- One of three identical posts that hold the charging motor's plate beside a circuit breaker's mechanism.
- Datum: the outer face of the frame plate, 4 thick. Its hole is 6 in diameter and opens to 7 at the inner face. Sizes in mm, outward.
- Motor plate: 3 thick, inner face at 36.5, clearance hole for an M4 x 10 screw.
- Gear guard: at two posts its ears, 3 thick with holes of 7.1, must be clamped against the motor plate. From 25 outward its wall passes 4.3 from the axis of one post.
- Charging handle: its arm, at 14 to 18, stops against one post. A hand load of 200 N at 120 from the pivot, with the post at 35, gives 690 N.
- Handle return spring: hooked at 20.8 on a 2 mm pin in another post, with up to about 10 N.
- Indoors; 12,000 a year.

Three posts have different side jobs, but one shape can do them all, which saves sorting at assembly.

- The body is 8 mm in diameter. Beside the guard's wall that leaves 0.3 mm, so it can't be much thicker.
- At 33.7 mm it steps down to a neck of 7 mm diameter and 2.8 mm length. The guard's ear sits on the neck, between step and motor plate, and needs no screw of its own. The neck is 0.2 mm shorter than the ear is thick, so the ear is nipped by that much as the screw draws the motor plate down. A neck of 3 mm would seat the plate with 0 mm of nip, and leave the ear loose.
- The end has an M4 hole 10 mm deep; the screw enters 7 mm.
- A 2 mm cross hole at 20.8 mm takes the spring's pin. Only one post uses it.
- The other end is a 6 mm tail, riveted into the frame plate's countersink. The handle's blow loads it most. With both ends held, 690 N x 16 mm x (20.5/36.5)² = 3.5 N m, or about 165 MPa.

Bright C45 bar carries that unhardened, and still lets the tail be riveted. Only the ends need turning.

The part in build123d (millimetres):

```python
"""Motor pillar."""

from math import cos, radians, sin
from build123d import *

def polar(radius, angle, about=(0, 0)):
    return (about[0] + radius * cos(radians(angle)), about[1] + radius * sin(radians(angle)))


flare = 0.5  # depth of the countersink that a riveted end fills
drive_thickness = 4
frame_y = 28
frame_thickness = 4
frame_outer = frame_y + frame_thickness
pin_d = 8
rivet_d = 6
anchor_d = 2
anchor_reach = 2.8
handle_y = -48
handle_hook_y = handle_y - drive_thickness / 2 - anchor_reach
motor_plate_y = -68.5
guard_eye = 3
guard_nip = 0.2  # the neck is so much shorter than the guard's ear is thick, so that the motor plate clamps the ear
pillar_neck = 7


def outline(*corners):
    """A polygon of corners (u, v), or (u, v, radius) where they are round."""
    points = [c[:2] for c in corners]
    if sum(a[0] * b[1] - a[1] * b[0] for a, b in zip(points, points[1:] + points[:1])) < 0:
        points.reverse()
    with BuildSketch() as shape:
        Polygon(*points, align=None)
        for u, v, radius in (c for c in corners if len(c) == 3):
            fillet(shape.vertices().sort_by_distance((u, v, 0))[0], radius)
    return shape.sketch


def discs(d, *centres):
    with BuildSketch() as shape:
        with Locations(*(centres or [(0, 0)])):
            Circle(d / 2)
    return shape.sketch


def stepped(*steps, start=0, bore=0, edge=0.3, riveted=()):
    """The half section of a turned piece: steps (diameter, length) up the z axis. Its ends, 0 and 1, are broken, or flared where they are riveted."""
    points, z = [], start
    for d, length in steps:
        points += [(d / 2, z), (d / 2, z + length)]
        z += length

    def end(k, radius, level, inward):
        if k in riveted:
            return [(radius + flare, level), (radius, level + inward * flare)]
        return [(radius - edge, level), (radius, level + inward * edge)] if edge else [(radius, level)]

    return Plane.XZ * outline((bore / 2, start), *end(0, *points[0], 1), *points[1:-1], *reversed(end(1, *points[-1], -1)), (bore / 2, z))


def cross_holes(d, *places):
    """Cuts holes across a shaft along z, each at (angle, z)."""
    with Locations(*[Plane((0, 0, z), z_dir=(*polar(1, angle), 0)) for angle, z in places]):
        Cylinder(d / 2, 2 * pin_d, mode=CUT)


def prism(sketch, plane, start, end):
    """The sketch on that plane, extruded from start to end along its normal: a solid for each of its faces."""
    return [Solid.extrude(face, plane.z_dir * (end - start)) for face in (plane.offset(start) * sketch).faces()]


PLAN = Plane.XY
CUT = Mode.SUBTRACT
drilled = True

length = -motor_plate_y - frame_outer
neck = guard_eye - guard_nip
with BuildPart() as pillar:
    revolve(stepped((rivet_d, frame_thickness), (pin_d, length - neck), (pillar_neck, neck), start=-frame_thickness, riveted=[0]), Axis.Z)
    add(prism(discs(4), PLAN, length - 10, length), mode=CUT)
    if drilled:
        cross_holes(anchor_d, (0, -handle_hook_y - frame_outer))

result = pillar.part
```
